A generator regulator needs its rating and terminal data where a fitter can read them with the terminal box open. The only large flat surface is the top of its heat sink.

- Surface: black anodised aluminium, 54.5 mm long, flat over a width of 26.2 mm between two rounded bends.
- Four notches cut the long sides; their inner ends are 25 mm apart across the width.
- The surface reaches about 100 °C in use, in damp, oily air with vibration.
- It must go on by hand after the unit is potted, and add almost nothing to the height.
- 50,000 a year.

The label has to lie wholly on flat metal, because an edge carried over a bend or a notch would start to lift. At 52 x 24 mm it stays 1.25 mm inside the ends, 1.1 mm inside the bends and 0.5 mm clear of the notches. That uses nearly all the space for print.

White polyester film with adhesive contrasts with the black sink and stands 100 °C, where vinyl would shrink. The film is 0.1 mm thick. It is die-cut, and the corners have a 2 mm radius because a sharp corner is the first place to peel.

The part in build123d (millimetres):

```python
"""Label."""

from build123d import *

LABEL_L, LABEL_W, LABEL_R, FILM_T = 52, 24, 2, 0.1

with BuildPart() as label:
    with BuildSketch():
        RectangleRounded(LABEL_L, LABEL_W, LABEL_R)
    extrude(amount=FILM_T)

result = label.part
```
